- Gives threads to the screws that hold a robot's arm on its bracket. Two a robot, 800 a year.
- It lies in a T-slot of an aluminium frame. Datum: the slot's open end y = 0, inner face of its lips z = 0.
- Slot: 8.5 wide and 4.4 high above the lips; opening 5.5 wide, lips 2.5 thick. Over the opening a groove, also 5.5 wide, goes up to z = 6.5.
- Three M5 screws enter through the opening at y = 21, 141 and 204. They reach z = 4.5.
- Each screw is pulled with up to about 530 N as the arm accelerates.
- The part must stay in place while the arm is lifted onto its bracket.
- Clean, dry air; the slot stays open at y = 0.

Three loose nuts would have to be pushed up to 204 mm into the slot and found blind. One bar brings all three threads to their places at once.

It is 8 x 4 bright flat in S235, sawn to 212 mm, drilled, tapped and zinc plated. At 8 wide it slides in the 8.5 slot but cannot turn. The last M5 thread has 8 mm of bar beyond it.

The screws reach 0.5 mm past the bar, so all 4 mm of thread carry. Tightening loads them far more than the arm's 530 N does: at 4 N m an M5 screw pulls with about 4 / (0.2 × 0.005) = 4000 N. The bar's thread fills about 7/8 of the sheared cylinder, so that is 4000 / (0.875 × π × 5 × 4) = 73 MPa of shear. S235 yields in shear at about 0.58 × 235 = 136 MPa, so the screws are tightened to 4 N m.

A fourth thread, M4, lies 8 mm from the open end. A set screw in it bears on the roof of the groove and presses the bar against the lips, so it stays put until the arm is bolted on. With the bar's end flush with the slot's, the threads are in line.

The model, in CadQuery:

```python
"""Nut bar. Pushed in flush with the slot's open end and locked there by its set screw. That end is y = 626 here, and y falls into the slot"""

import cadquery as cq

Y_LENGTH = 636
END_PLATE = 10
Y_TIP = 590
BRACKET_STRIPS = (-15, 105, 168)
NUT_BAR = (8, 4, Y_TIP - BRACKET_STRIPS[-1] - 8, Y_LENGTH - END_PLATE)  # in the Y frame's base slots: width, thickness, from, to

width, thickness, start, end = NUT_BAR

# A thread stands at its major diameter
arm_bolts = 5
set_screw = 4

result = (
    cq.Workplane("XY")
    .moveTo(0, (start + end) / 2)
    .rect(width, end - start)
    .extrude(thickness)
    .pushPoints([(0, Y_TIP - x) for x in BRACKET_STRIPS])
    .circle(arm_bolts / 2)
    .cutThruAll()
    .pushPoints([(0, end - 8)])
    .circle(set_screw / 2)
    .cutThruAll()
)
```
